- Catches a sweeping robot's litter; slides out rearward, is carried by hand and set down on a floor. 10 kg of grit, at least 7 litres below the inlet.
- Datum: floor under the drive axle; y rearward, z up, in mm.
- Side plates at x ±209, with felt pads to ±204. Rails along both sides, inner edges 150 or more from the middle, top at z 51 at y 200, rising 5° forward.
- Inlet: 320 x 52, centred at z 194, in a wall at y 104. Its foam ring is 10 thick.
- Air outlet above: 262 x 92, centred at y 185, with a 10 thick foam ring under z 267; the ring's rear bar starts at y 237. Squeeze both foams about 2.5.
- Back flush with the body: y 293, sides at x ±275, 205 corner radius. A turn button in the middle of the body's back reaches down to z 233 and holds the bin in against the foams.
- A bow handle, 96 between M5 screws, 35 high, must not stick out.
- 200 a year.

Ten kilos of grit, dropped on a floor now and then, calls for a tough seamless box. Rotomoulded HDPE with 3.5 mm walls gives that at 200 a year. The process scatters by about 1 %, so the body is 406 mm wide, 6 mm short of each side plate apart from the felt, and its edges have 10 mm radii.

It rides on two shoulders that slope 5° like the rails, so it rises into the top foam only over the last 29 mm (2.5 / tan 5°). Between them a level sole at z 43 lets it stand straight on the floor.

Inlet and outlet are routed after moulding. The outlet is only 44 mm long and ends at y 183. Its rear edge is then 54 mm from the foam's rear bar, and the bin has sunk 4.7 mm before they meet. A bin that comes out 1 % tall stands 2.1 mm higher and squeezes the foam by 4.6 mm, so even that one is just clear. With an outlet that ended at y 203, 34 mm from the bar, it would have sunk only 3.0 mm, and would drag that edge 1.6 mm deep through the foam. The short outlet leaves the air 115 cm², against the inlet's 166 cm². A bin that comes out 1 % short, 2.1 mm in height and 1.8 mm in depth, squeezes the top foam by only 0.4 mm and the inlet's by 0.7 mm, too little to seal. So every bin is measured, and such a one gets 2 mm HDPE strips welded along both shoulders and on its back where the turn button bears, which give each foam 2 mm back. The model shows a bin of true size, which has no strips.

A recess 36 mm deep hides the bow handle. That handle only pulls; the load is carried by a 22 mm deep grip in each side, which runs out at the back so that it leaves the mould. HDPE shrinks tight on to the cores of recess and grips, and parallel walls would hold them fast, so these walls have 2° of draft, opening toward the back. The recess is 122 x 64 mm at the back, which leaves the turn button its bearing above it, and 2.5 mm less each way at its floor. The grips grow toward the back from 34 to 42 mm in height and from 22 to 26 mm in depth. About 7.7 litres lie below the inlet.

CAD program (build123d, mm):

```python
"""Bin."""

import functools
import math
from build123d import *

def tan(a):
    return math.tan(math.radians(a))


BODY_W = 275
REAR_Y = 293
REAR_R = 205
TRAY_T = 3
FRAME_X = 209
SHEET_T = 2
RAIL_Y, RAIL_Z, RAIL_SLOPE = 200, 51, 5  # the rails rise toward the front, and lift the bin on to its top seal in the last 29 of its way
MID_Z = 272
BIN_WALL_Y = 102
MOUTH = (320, 52)
MOUTH_Z = 194
FOAM_T = 10
SQUEEZE = 2.5
BIN_PLAY, BIN_WALL, BIN_EDGE = 6, 3.5, 10  # 13 litres, 7.7 of them under the mouth's lip; the play takes the moulding's 1 % and the bow of its walls
BIN_W, BIN_Y, BIN_TOP = FRAME_X - BIN_PLAY, BIN_WALL_Y + SHEET_T + FOAM_T - SQUEEZE, MID_Z - SHEET_T - TRAY_T - FOAM_T + SQUEEZE
SOLE_W, SOLE_Z, SOLE_FLANK = 125, 43, 45
GRIP_Y, GRIP_ZS, GRIP_DEPTH, BIN_THROAT_YS = 145, (196, 230), 22, (139, 183)  # the throat ends 54 ahead of its seal's rear bar, so that even a tall bin has sunk clear before they meet
THROAT = (262, 92)
RECESS = (122, 64, 36)  # width and height at the back, depth
CORE_DRAFT = 2  # frees the recess and the grips from their cores, on to which HDPE shrinks
BOW_PITCH = 96
CLEAR = {3: 3.4, 4: 4.5, 5: 5.5, 6: 6.6}
UP = (0, 0, 1)
AFT = (0, 1, 0)
SIDES = (1, -1)
CUT, COMMON = Mode.SUBTRACT, Mode.INTERSECT
ON_BASE = (Align.CENTER, Align.CENTER, Align.MIN)


def at(x, y, z, way=UP):
    """A place whose z axis points that way; its x axis is level."""
    across = (1, 0, 0) if abs(way[2]) == 1 else Vector(UP).cross(Vector(way))
    return Plane((x, y, z), x_dir=across, z_dir=way).location


def grid(place, dx, dy):
    return [place * Pos(i * dx / 2, j * dy / 2, 0) for i in SIDES[:2 if dx else 1] for j in SIDES[:2 if dy else 1]]


def along(places, dz, flip=False):
    return [p * Pos(0, 0, dz) * Rot(180 * flip, 0, 0) for p in places]


RAIL = Pos(0, RAIL_Y, RAIL_Z) * Rot(-RAIL_SLOPE, 0, 0)
BOW = at(0, REAR_Y - RECESS[2], MOUTH_Z, AFT)
BOW_SCREWS = along(grid(BOW, BOW_PITCH, 0), -BIN_WALL - 1, True)


def block(xs, ys, zs, mode=Mode.ADD):
    with Locations((sum(xs) / 2, sum(ys) / 2, sum(zs) / 2)):
        Box(abs(xs[1] - xs[0]), abs(ys[1] - ys[0]), abs(zs[1] - zs[0]), mode=mode)


def rods(places, d, z0, z1, mode=Mode.ADD):
    with Locations(*along(places, z0)):
        Cylinder(d / 2, z1 - z0, align=ON_BASE, mode=mode)


def holes(places, d, depth, above=0):
    rods(places, d, -depth, above, CUT)


def prism(place, shape, z0, z1, mode=Mode.ADD):
    """A flat shape, laid on the place and drawn out along its z axis."""
    laid = place * Pos(0, 0, z0)
    extrude(shape.moved(laid), z1 - z0, dir=Plane(laid).z_dir, mode=mode)


def drafted(places, w, h, r, z0, z1, mode=Mode.ADD, angle=1):
    """A rounded block of these sizes at z0, which narrows toward z1."""
    less = abs(z1 - z0) * tan(angle)
    for place in places:
        loft([rounded(w - 2 * k, h - 2 * k, r - k).moved(place * Pos(0, 0, z)) for k, z in ((0, z0), (less, z1))], ruled=True, mode=mode)


PLAN = Location()
SIDE = Plane.YZ.location
FRONT = Plane.XZ.location


def outline(corners):
    """A polygon of (u, v) or (u, v, corner radius)."""
    with BuildSketch() as sketch:
        Polygon(*[c[:2] for c in corners], align=None)
        for corner in corners:
            if len(corner) > 2:
                fillet(sketch.vertices().sort_by_distance((*corner[:2], 0))[0], corner[2])
    return sketch.sketch


def both_sides(corners):
    return outline(corners + [(-c[0], *c[1:]) for c in reversed(corners)])


def rounded(w, h, r, u=0, v=0):
    with BuildSketch() as sketch:
        with Locations((u, v)):
            RectangleRounded(w, h, r)
    return sketch.sketch


def window(us, vs, r=8):
    return rounded(us[1] - us[0], vs[1] - vs[0], r, sum(us) / 2, sum(vs) / 2)


def creases(part):
    """The edges at which two faces meet at an angle, with the normals of both."""
    normals = {}
    for face in part.faces():
        for edge in face.edges():
            normals.setdefault(edge, []).append(face.normal_at(edge @ 0.5))
    return {e: n for e, n in normals.items() if len(n) == 2 and n[0].get_angle(n[1]) > 1}


def hollow_edges(part):
    """The creases that are inside corners."""
    return [e for e, n in creases(part).items() if part.is_inside(e @ 0.5 + (n[0] - n[1]).normalized() / 2)]


def rear_plan(width, radius, start, inset=0):
    return both_sides([(width - inset, start), (width - inset, REAR_Y - inset, radius - inset)])


def grip_pocket(s, inset):
    """Runs out at the back, and widens toward it, so that it leaves the mould."""
    front, back, side, deep = GRIP_Y - inset, REAR_Y + 30, BIN_W + 30, BIN_W - GRIP_DEPTH - inset
    low, high, flare = GRIP_ZS[0] - inset, GRIP_ZS[1] + inset, (back - front) * tan(CORE_DRAFT)
    with BuildPart() as piece:
        prism(PLAN, outline([(s * deep, front), (s * side, front), (s * side, back), (s * (deep - flare), back)]), 0, 300)
        prism(SIDE, outline([(front, low), (back, low - flare), (back, high + flare), (front, high)]), -300, 300, COMMON)
        fillet(piece.edges(), 9 + inset)
    return piece.part


def bin_sole(inset):
    with BuildPart() as piece:
        foot, rise = (SOLE_W - inset * tan(SOLE_FLANK / 2), SOLE_Z + inset), 30
        flank = foot[0] + rise / tan(SOLE_FLANK)
        prism(FRONT, both_sides([foot, (flank, foot[1] + rise), (flank, foot[1] + 2 * rise)]), -300, -BIN_Y - inset - 0.2)
        prism(PLAN, rear_plan(BODY_W, REAR_R, 0, inset + 0.5), 0, BIN_TOP, COMMON)
        fillet([e for e in piece.edges() if not (abs(e.tangent_at(0.5).Z) > 0.9 and abs(e.center().X) < BODY_W - REAR_R + 1)], BIN_EDGE - inset)
    return piece.part


@functools.cache
def bin_body(inset=0):
    """It rides on shoulders that slope as the rails do, and stands on a level sole between them. Its back is flush with the rear shell, and has a recess for the handle that pulls it out; it is carried by a grip in each side, over the middle of its load."""
    with BuildPart() as piece:
        prism(PLAN, rear_plan(BODY_W, REAR_R, 0, inset + 0.3), 0, BIN_TOP - inset)
        split(bisect_by=Plane(RAIL).offset(inset), keep=Keep.TOP)
        block((inset - BIN_W, BIN_W - inset), (BIN_Y + inset, 300), (0, 300), COMMON)
        corners = [e for e in piece.edges() if not (abs(e.tangent_at(0.5).Z) > 0.9 and abs(e.center().X) < BODY_W - REAR_R + 1)]
        fillet(corners, BIN_EDGE - inset)
        drafted([BOW], RECESS[0] + 2 * inset, RECESS[1] + 2 * inset, 12 + inset, RECESS[2], -inset, CUT, CORE_DRAFT)
        fillet(hollow_edges(piece.part), 6 + inset)
        fillet(piece.faces().sort_by(Axis.Y)[-1].inner_wires()[0].edges(), 7 - inset)
        for s in SIDES:
            add(grip_pocket(s, inset), mode=CUT)
        fillet(list(creases(piece.part)), 7 - inset)
        add(bin_sole(inset))
    return piece.part


BIN_MOUTH, BIN_THROAT = rounded(*MOUTH, 8, 0, MOUTH_Z), window((-THROAT[0] / 2, THROAT[0] / 2), BIN_THROAT_YS)

with BuildPart() as piece:
    add(bin_body())  # of true size; one that comes out 1 % short gets 2 mm strips on its shoulders and back
    add(bin_body(BIN_WALL), mode=CUT)
    prism(FRONT, BIN_MOUTH, -BIN_Y - 8, -BIN_Y, CUT)
    prism(PLAN, BIN_THROAT, BIN_TOP - 8, BIN_TOP, CUT)
    holes(BOW_SCREWS, CLEAR[5], BIN_WALL + 2)

result = piece.part
```
